At the tip of a robot's wrist, this piece joins the last servo motor to its reducer and both to the tilting housing, 300 times a year. From the motor's face toward the tool: the motor has a 70 mm pilot and four M5 on 90 mm from 45°; the housing has a 112 mm bore and a face at 37 mm, 164 mm across, with twelve M6 threads on 146 mm from 15°; the reducer's flange, clamped by those same screws, seats at 68 mm, and its 130 mm body reaches back to 46 mm. A 30 × 42 × 7 seal lies at 6 to 13 mm and keeps grease from the motor. Torque peaks at 1,020 N m, and weight out here costs payload.

Everything here is round and on one axis, so the mount is turned, then drilled from both sides. Aluminium 6061-T6 weighs a third of steel at the place where weight has the longest lever.

A spigot, 111.94 mm across, fills the housing's bore up to 37 mm. From there to 68 mm a 164 mm flange is clamped between housing and reducer by the twelve M6. At about 14 kN each they grip 12 × 14,000 × 0.15 × 0.073 = 1,840 N m, above the peak of 1,020.

The 130 mm recess centres the reducer and is 2 mm deeper than its body, so only the flange seats. Round it 17 mm of wall remains for the screw holes.

On the motor's side the 70 mm pilot recess is 4 mm deep, and behind it the 42 mm seal seat ends in a shoulder at 13 mm. The M5 threads are 14 mm deep. A plugged M8 way beside the motor's pilot lets grease in, and a notch in the rim marks zero.

CAD program (CadQuery, mm):

```python
"""Motor mount."""

from math import radians, tan
import cadquery as cq

LEAD = 0.8  # lead-in chamfer of pilots and seats
PLAY = 0.06
NOTCH_WIDTH, NOTCH_DEPTH = 10, 4  # at zero, a flat gauge enters a notch on either side of each joint
PITCH = {5: 0.8}
TAP_DRILL = {5: 4.2}
PLUG_PITCH, PLUG_HEIGHT = {8: 1}, {8: 8}  # taper plugs DIN 906
CLEARANCE = {6: 6.6}
DRILL_POINT = 140
RUN_OUT = 2.5

REDUCER_BODY, REDUCER_LENGTH, REDUCER_SEAT, REDUCER_CIRCLE = 130, 62, 40, 146
MOTOR_PILOT, MOTOR_CIRCLE = 70, 90
TILT_R = 82
TILT_FRONT = 114
MOUNT_BORE, MOTOR_6_X, REDUCER_6_X = 112, 77, 185

MOUNT_STEP, MOUNT_LENGTH = TILT_FRONT - MOTOR_6_X, REDUCER_6_X - REDUCER_SEAT - MOTOR_6_X
MOUNT_FLOOR = REDUCER_6_X - REDUCER_LENGTH - 2 - MOTOR_6_X


def turned(profile):
    """A profile of corners (radius, height), revolved about z."""
    return cq.Workplane("XZ").polyline(profile).close().revolve(360, (0, 0, 0), (0, 1, 0))


def tapped(d, depth, m, thread):
    """A tapped hole that goes up from z = 0, with its drill point."""
    r = d / 2
    tip = r / tan(radians(DRILL_POINT / 2))
    return turned([(0, -3), (m / 2, -3), (m / 2, thread), (r, thread), (r, depth), (0, depth + tip)])


spigot_r = (MOUNT_BORE - PLAY) / 2
pilot_r = MOTOR_PILOT / 2
body_r = REDUCER_BODY / 2

outside = [
    (spigot_r - LEAD, 0),
    (spigot_r, LEAD),
    (spigot_r, MOUNT_STEP),
    (TILT_R - 1, MOUNT_STEP),
    (TILT_R, MOUNT_STEP + 1),
    (TILT_R, MOUNT_LENGTH - 1),
    (TILT_R - 1, MOUNT_LENGTH),
]
inside = [
    (pilot_r + LEAD, 0),
    (pilot_r, LEAD),
    (pilot_r, 4),
    (21 + LEAD, 4),
    (21, 4 + LEAD),
    (21, 13),
    (18, 13),
    (18, MOUNT_FLOOR),
    (body_r, MOUNT_FLOOR),
    (body_r, MOUNT_LENGTH - LEAD),
    (body_r + LEAD, MOUNT_LENGTH),
]
part = turned(outside + inside[::-1])

# reducer screws
part = (
    part.faces(">Z")
    .workplane(origin=(0, 0, MOUNT_LENGTH))
    .polarArray(REDUCER_CIRCLE / 2, 15, 360, 12)
    .hole(CLEARANCE[6])
)

# motor screws
motor_screw = tapped(TAP_DRILL[5], 14 + RUN_OUT * PITCH[5], 5, 14).val()
part = part.cut(
    cq.Workplane("XY")
    .polarArray(MOTOR_CIRCLE / 2, 45, 360, 4)
    .eachpoint(lambda loc: motor_screw.moved(loc))
)

# grease inlet: the thread for its taper plug ends in the wall
grease_inlet = tapped(8 - PLUG_PITCH[8], MOUNT_FLOOR + 1, 8, PLUG_HEIGHT[8] + 2 * PLUG_PITCH[8])
part = part.cut(grease_inlet.translate((0, 47, 0)))

# zero notch
notch = (
    cq.Workplane("XY", origin=(0, TILT_R + 2, MOUNT_LENGTH - NOTCH_DEPTH))
    .rect(NOTCH_WIDTH, 20)
    .extrude(NOTCH_DEPTH + 1)
    .edges("|Z")
    .fillet(NOTCH_WIDTH / 2 - 0.5)
)
result = part.cut(notch)
```
